The ring that gives a bottle's lid its thread. Heights are from the lid's lower edge.

- Bottle neck: 52.5 mm, with a round right-hand ridge of 1.25 mm radius, 55 mm across, pitch 4 mm, 1.6 turns; its centre starts at +x at 2.5.
- Lid body (PP): bore 58.5 mm at the edge, narrowing 1° a side, with a rebate 59.8 mm across and 1.3 deep. The ring stays in for good.
- Above the ring sits a removable insert. Its rigid flange, 52.4 mm, must pass through freely. Its soft gasket has a fin 54.6 mm across with its underside at 16.0; the ring must catch that fin when the lid is off, yet let it go at a firm push.
- The tightened gasket pulls with about 100 N.
- The moulder has no unscrewing cores.
- Washed at 60 °C; 300,000 a year.

Without an unscrewing core, the thread has to be pushed off its core by force. That works only for a ring that can stretch, so this is a plain PP ring with nothing stiff on it. The thread is 1 mm deep, from a 55.7 mm root to a 53.7 mm crest, and asks for 3.7% of stretch. Its 35° flanks let it slide off.

The tooth lies under the neck's ridge and overlaps it by 0.65 mm. It runs out at both ends.

The rim is 0.15 mm a side larger than the rebate. Ultrasonic welding melts that excess into a shear joint about 1 mm high all round: 100 N over 188 mm² is 0.5 MPa.

At the top, 15.8 mm up, a bead narrows the bore to 53.7 mm. It clears the rigid flange by 0.65 mm a side and catches the fin by 0.45 mm. Its upper edge slopes, so the fin can fold past it on the way out.

The model, in FreeCAD:

```python
"""Thread sleeve. The lid's thread, moulded as a plain ring that strips off its core."""

import FreeCAD as App
import Part
from FreeCAD import Vector
from math import cos, radians, sin, tan

THREAD_D = 55
PITCH = 4
THREAD_Z = 197
RIDGE_R = 1.25
RUN_OUT = 0.125
LID_Z = 194.5
DRAFT = 1
BORE_R, REBATE_R, REBATE_H, SLEEVE_H, SHEAR = 29.25, 29.9, 1.3, 15.8, 0.15  # the thread sleeve's seat; SHEAR: what its weld melts, a side
ROOT_R, CREST_R, CREST_W, FLANK = 27.85, 26.85, 0.6, 35  # its thread
TOOTH_Z = THREAD_Z - LID_Z - CREST_W / 2 - RIDGE_R / cos(radians(FLANK)) + (CREST_R + RIDGE_R - THREAD_D / 2) * tan(radians(FLANK))  # its flank bears under the neck's ridge


def coil(r, z, turns, fade):
    """A right-hand helix that passes +x at height z, between two numbers of turns; over each run-out its radius changes by fade."""
    steps = round(32 * (turns[1] - turns[0]))
    points = []
    for k in range(steps + 1):
        out = max(0, 1 - min(k, steps - k) / 32 / RUN_OUT)
        turn = turns[0] + k / 32
        radius, angle = r + fade * out**2, radians(360 * turn)
        points.append(Vector(radius * cos(angle), radius * sin(angle), z + PITCH * turn))
    curve = Part.BSplineCurve()
    curve.interpolate(points)
    return Part.Wire([curve.toShape()])


# a rim for the weld, and at the top a bead that keeps the gasket
foot, top = (BORE_R - z * tan(radians(DRAFT)) for z in (REBATE_H, SLEEVE_H))
bead = (CREST_R + 0.5, SLEEVE_H), (CREST_R, SLEEVE_H - 0.4), (CREST_R + 0.04, SLEEVE_H - 1), (ROOT_R - 0.2, SLEEVE_H - 2)
outline = [(ROOT_R, 0), (REBATE_R + SHEAR, 0), (REBATE_R + SHEAR, REBATE_H - 0.3), (REBATE_R - SHEAR, REBATE_H), (foot, REBATE_H), (top, SLEEVE_H), *bead]
section = Part.Face(Part.makePolygon([Vector(x, 0, z) for x, z in outline + outline[:1]]))
sleeve = section.revolve(Vector(0, 0, 0), Vector(0, 0, 1), 360)

depth = ROOT_R - CREST_R + 0.1
path = coil(CREST_R, TOOTH_Z, (RUN_OUT, 2 - RUN_OUT), depth)
root = CREST_W / 2 + depth * tan(radians(FLANK))
start = radians(360 * RUN_OUT)
origin = path.Vertexes[0].Point
outline = [(0, CREST_W / 2), (0.04, -CREST_W / 2), (depth, -root), (depth, root)]
profile = Part.makePolygon([origin + Vector(x * cos(start), x * sin(start), z) for x, z in outline + outline[:1]])

sweep = Part.BRepOffsetAPI.MakePipeShell(path)
sweep.setAuxiliarySpine(path.translated(Vector(0, 0, 1)), True, 0)
sweep.add(profile, False, False)
sweep.build()
sweep.makeSolid()
tooth = sweep.shape()

result = sleeve.fuse(tooth)
Part.show(result)
```
